- Job: a seat for the service hatch in a robot's plastic skirt, which also keeps spilt drinks out.
- Datum: the hatch's middle. The skirt is ABS, 3 mm thick and curved, about 412 x 370 mm across at this height, and leans inward toward the top.
- The skirt's opening is 200 x 260 mm with 40 mm corners. The hatch is as thick as the skirt, and must end flush with it.
- The part stays inside the skirt for good, and nothing of its fastening may show.
- Five M4 screws hold the hatch: at 78 mm to each side, 108 mm up and down, and one in the middle, 120 mm up. They are undone often.
- Seal: a self-adhesive foam strip, 8 x 3 mm, which should be squeezed by a third all round.
- Circuit boards up to 110 x 116 mm must pass through.
- Yearly need: 300.

The outer face does all the work here: it is glued to the skirt, seats the hatch and holds the seal. So the frame is vacuum-formed from ABS in a hollow tool, where that face touches the tool and comes out true. Being ABS, it bonds to the skirt and expands with it.

The face follows the skirt's inside, so a hatch of equal thickness lies flush. Round the window runs a rebate 2 mm deep. The 3 mm foam stands 1 mm proud in it, and the hatch squeezes it by a third before it seats. However hard the screws are tightened, the foam isn't crushed further.

The window is 160 x 212 mm, enough for the boards. Its 60 mm corners leave the lower corner screws about 20 mm from the edge, outside the seal. Only the threads lead past it there, and the screws fill them.

The wall is 4 mm, to hold heat-set M4 inserts of that length. Bare threads in ABS would wear out with frequent opening.

The part in CadQuery (millimetres):

```python
"""Hatch frame. Its origin lies 40 mm inside the hatch's middle, square to the skirt's outer face; y points outward, and z up along the skirt. The heights of skirt and screws below are above the floor, with the hatch's middle at 400."""

import math
import cadquery as cq

SIDES = (1, -1)  # left, right
FAR = 600
M3 = 3
M4 = 4
WALL = 3
LINER = 4
GLUE = 0.15
SKIRT_ROWS = [(0, 275), (63, 268), (160, 253), (275, 232), (390, 208), (505, 183), (615, 156), (710, 130), (785, 109), (845, 97), (875, 95)]  # z, half width
SKIRT_DEPTH, SKIRT_FULL = 0.9, 2.2  # depth over width; 2 is an ellipse
HATCH_Z = 400
HATCH_SCREWS = (156, 216)
HATCH_TOP_SCREW = 520
HATCH_FRAME_H, HATCH_FRAME_DEEP, HATCH_WAY, HATCH_WAY_Z = 296, 40, (160, 212, 60), -6
SEAL_W = 8
SEAL_LAND = 1.5
REBATE = 2
REBATE_RAMP = 6
INSERT_HOLE = {M3: 4, M4: 5}
OUTWARD = cq.Vector(0, 1, 0)


def even(rows, count):
    """Rows at even steps, on curves that pass through the given ones and never overshoot them."""
    steps = [b[0] - a[0] for a, b in zip(rows, rows[1:])]
    rates = [(b[1] - a[1]) / h for a, b, h in zip(rows, rows[1:], steps)]
    slopes = [rates[0], *(2 * p * q / (p + q) if p * q > 0 else 0 for p, q in zip(rates, rates[1:])), rates[-1]]
    out = []
    for i in range(count):
        z = i * rows[-1][0] / (count - 1)
        k = sum(row[0] <= z for row in rows[1:-1])
        t, h = (z - rows[k][0]) / steps[k], steps[k]
        a, b, p, q = rows[k][1], rows[k + 1][1], slopes[k], slopes[k + 1]
        out.append((z, (1 + 2 * t) * (1 - t) ** 2 * a + t * (1 - t) ** 2 * h * p + t * t * (3 - 2 * t) * b + t * t * (t - 1) * h * q))
    return out


def turns(count):
    return [2 * math.pi * (j + 0.5) / count for j in range(count)]


def oval(turn, wide, deep, full):
    """A point of a superellipse."""
    c, s = math.cos(turn), math.sin(turn)
    k = (abs(c) ** full + abs(s) ** full) ** (-1 / full)
    return wide * k * c, deep * k * s


def skin(rings, inset, ruled=False):
    """A smooth solid through rings of points, each moved inward along the surface's normal."""
    count, wires = len(rings[0]), []
    for i, ring in enumerate(rings):
        before, after = rings[max(i - 1, 0)], rings[min(i + 1, len(rings) - 1)]
        points = [p - (ring[(j + 1) % count] - ring[j - 1]).cross(after[j] - before[j]).normalized() * inset for j, p in enumerate(ring)]
        if i in (0, len(rings) - 1):
            square = (ring[count // 4] - ring[0]).cross(ring[count // 2] - ring[0]).normalized()
            level = sum(p.dot(square) for p in points) / count
            points = [p + square * (level - p.dot(square)) for p in points]
        edge = cq.Edge.makeSpline(points, periodic=True, parameters=list(range(count + 1)))
        wires.append(cq.Wire.assembleEdges([edge]))
    return cq.Solid.makeLoft(wires, ruled)


def skirt_body(inset):
    rows = even(SKIRT_ROWS, 18)
    return skin([[cq.Vector(*oval(t, wide, wide * SKIRT_DEPTH, SKIRT_FULL), z) for t in turns(28)] for z, wide in rows], inset)


def corners(wide, deep, x=0, y=0):
    return [(x + i * wide / 2, y + j * deep / 2) for i in SIDES for j in SIDES]


def spot(body, start):
    """Where a line outward from inside leaves a body, with z along the surface's normal."""
    line = cq.Edge.makeLine(start, start + OUTWARD * FAR)
    point = max((v.Center() for v in line.intersect(body).Vertices()), key=lambda p: p.y)
    side = next(f for f in body.Faces() if f.geomType() == "BSPLINE")
    normal = side.normalAt(point)
    normal = normal if normal.y > 0 else normal * -1
    return cq.Plane(point, cq.Vector(0, 0, 1).cross(normal).normalized(), normal)


def hatch_way(grow):
    """The frame's window, in the frame's own plane."""
    wide, high, radius = HATCH_WAY
    face = cq.Face.makePlane(high + 2 * grow, wide + 2 * grow)
    face = face.fillet2D(radius + grow, face.Vertices())
    return face.moved(cq.Location(cq.Plane.named("XZ", (0, 0, HATCH_WAY_Z))))


SKIRT = skirt_body(0)
HATCH_SPOTS = [spot(SKIRT, cq.Vector(x, 0, z)) for x, z in (*corners(*HATCH_SCREWS, 0, HATCH_Z), (0, HATCH_TOP_SCREW))]
HATCH_MIDDLE = spot(SKIRT, cq.Vector(0, 0, HATCH_Z))
HATCH_FRAME_AT = cq.Location(cq.Plane(HATCH_MIDDLE.origin - HATCH_MIDDLE.zDir * HATCH_FRAME_DEEP, (1, 0, 0), HATCH_MIDDLE.yDir))  # it leans with the skirt
HATCH_FRAME_SPOTS = [HATCH_FRAME_AT.inverse * cq.Location(at) for at in HATCH_SPOTS]


def behind_hatch(inset):
    return skirt_body(WALL + GLUE + inset).moved(HATCH_FRAME_AT.inverse)


def hatch_frame_body(inset):
    """The skirt's inside, which ramps down to the seal's rebate round the window."""
    outline, face, foot, brim = hatch_way(SEAL_LAND + SEAL_W).outerWire(), behind_hatch(0), [], []
    for turn in turns(48):
        start, along = outline.positionAt(turn / math.tau), outline.tangentAt(turn / math.tau)
        at = spot(face, start)
        out = at.zDir.cross(along).normalized()
        out = out * math.copysign(1, out.dot(start))
        low = at.origin - at.zDir * (REBATE + inset) + out * (inset * REBATE / REBATE_RAMP / 2)
        ramp = out * REBATE_RAMP + at.zDir * REBATE
        foot.append(low - ramp * 0.25)
        brim.append(low + ramp * 1.25)
    rebate = skin([[cq.Vector(p.x, 0, p.z) for p in foot], foot, brim, [cq.Vector(p.x, 2 * HATCH_FRAME_DEEP, p.z) for p in brim]], 0, ruled=True)
    ledge = cq.Workplane(obj=rebate).cut(cq.Workplane(obj=behind_hatch(REBATE + inset)))
    return cq.Workplane(obj=behind_hatch(inset)).cut(ledge)


frame = (
    hatch_frame_body(0)
    .intersect(cq.Workplane("XY").box(2 * FAR, FAR, HATCH_FRAME_H, centered=(True, False, True)))
    .cut(hatch_frame_body(LINER))
    .cut(cq.Workplane(obj=cq.Solid.extrudeLinear(hatch_way(0), OUTWARD * FAR)))
)

# Holes square to the curved face
insert_hole = cq.Workplane("XY", origin=(0, 0, 1)).circle(INSERT_HOLE[M4] / 2).extrude(-(WALL + 2 * LINER + 1)).val()
for at in HATCH_FRAME_SPOTS:
    frame = frame.cut(cq.Workplane(obj=insert_hole.moved(at)))

result = frame
```
